- One of two facing fingers that grip a knife-blade fuse in a hand-operated switch. Each pair carries 530 A continuous, in air at 65 °C.
- Datum: middle of the copper link that the pair is bolted to; heights run toward the incoming blade.
- Link: 10 mm thick, from -20 to +20 mm, with two M6 bolts through it at -10 and +10 mm. One finger lies on each side.
- Blade: 6 mm thick, centred on the link. When home it lies between +57 and +89 mm. It enters from above on a hinged carrier, so it may arrive slightly off centre.
- A steel leaf spring, 28 mm wide, is clamped outside each finger by the same bolts. It presses inward at +71 mm and supplies the lasting contact force.
- Blade drag: 73 N per pair at every switching.
- Half the pairs stand in plastic chutes, 38 mm wide inside.
- Twelve per box, 6,000 a year.

Each finger has to carry 265 A and stay springy while warm. I use CuCr1Zr strip, 32 x 3 mm: 265 / 96 = 2.8 A/mm². Plain copper would soften sooner and lose its shape at the blade.

The root lies flat on the link over its full 40 mm height. Two 6.6 mm holes, 20 mm apart, take the bolts and keep the finger from turning.

The link is 10 mm thick and the blade 6, so the finger cranks inward by 2 mm between +43 and +55 mm. A straight contact face follows, up to +77 mm, and the leaf spring presses behind it.

With 6 mm between a pair, just the blade's thickness, the finger would have no grip of its own, and a pair bent slightly wide would take force from the leaf springs. So the program draws the free shape: on top of the crank's 2 mm, the finger leans inward from +43 mm up, by 0.3 mm at +71 mm. An empty pair, without its leaf springs, closes to 5.4 mm there. The lean is 0.6° and the blade tilts it back by 0.5°, so the face lies nearly flat on the blade. A deeper crank without the lean would touch only at the face's lower end, and grip much harder.

Over the 51 mm above the link the lean adds about 60 N per finger: 3 x 125,000 x 72 x 0.3 / 51³. At a friction of 0.3 this alone drags on the blade with 2 x 0.3 x 60 = 36 N per pair, which leaves 37 N of the 73 N for the leaf springs. I ask their designer to set each one to press with about 62 N on the seated finger: 2 x 0.3 x 62 = 37 N.

Above +77 mm the tip flares outward. An empty pair opens to about 15 mm at the mouth, and its leaf springs draw that in to about 14 mm. This is still 4 mm more than the blade on each side, which catches a blade that arrives off centre. With the blade home, a pair is about 22 mm wide at the tip and fits the chute.

At 6,000 a year a press die pays. The finger is then tumbled to remove burrs and silver plated, because silver still conducts well when it tarnishes.

CAD program (build123d, mm):

```python
"""Fuse contact, drawn in its free shape, before a blade spreads the pair."""

from math import radians, tan
from build123d import *

M6_HOLE = 6.6
BAR_H = 40
BAR_T = 10
BLADE_T = 6
FINGER_W = 32
FINGER_T = 3
FUSE_REACH = 89
JAW_BOLTS = (-10, 10)
KNEE, FLARE = 46, 12  # from a finger's tip to its crank, and to its contact face
SET, SPRING_Z = 0.3, 71  # how far the free finger stands inside its seat on the blade, at the leaf spring's height


def holes(d, places=((0, 0),), z=(-300, 300), plane=Plane.XY):
    with Locations(*[plane.location * Pos(x, y, sum(z) / 2) for x, y in places]):
        Cylinder(d / 2, abs(z[1] - z[0]), mode=Mode.SUBTRACT)


def folded(plane, points, t, width, r=None):
    """A strip bent along its middle line, with an inside radius of one thickness unless given."""
    points = [plane.from_local_coords(p) for p in points]
    with BuildLine() as path:
        here = points[0]
        for corner, following in zip(points[1:], points[2:]):
            into, out = (corner - here).normalized(), (following - corner).normalized()
            setback = ((r or t) + t / 2) * tan(radians(into.get_angle(out)) / 2)
            Line(here, corner - into * setback)
            here = corner + out * setback
            TangentArc(corner - into * setback, here, tangent=into)
        Line(here, points[-1])
    with BuildSketch(Plane(points[0], x_dir=plane.z_dir, z_dir=points[1] - points[0])) as section:
        Rectangle(width, t)
    sweep(section.sketch, path.wire())


reach = FUSE_REACH

root, contact = (BAR_T + FINGER_T) / 2, (BLADE_T + FINGER_T) / 2
lean = SET / (SPRING_Z - reach + KNEE)  # inward, for each mm above the start of the crank
with BuildPart() as part:
    folded(Plane.YZ, [(root, -BAR_H / 2), (root, reach - KNEE), (contact - 12 * lean, reach - KNEE + 12), (contact - (KNEE - FLARE) * lean, reach - FLARE),
                      (contact + 5 - (KNEE - 0.6) * lean, reach - 0.6)], FINGER_T, FINGER_W)
    holes(M6_HOLE, [(0, z) for z in JAW_BOLTS], plane=Plane.XZ)

result = part.part
```
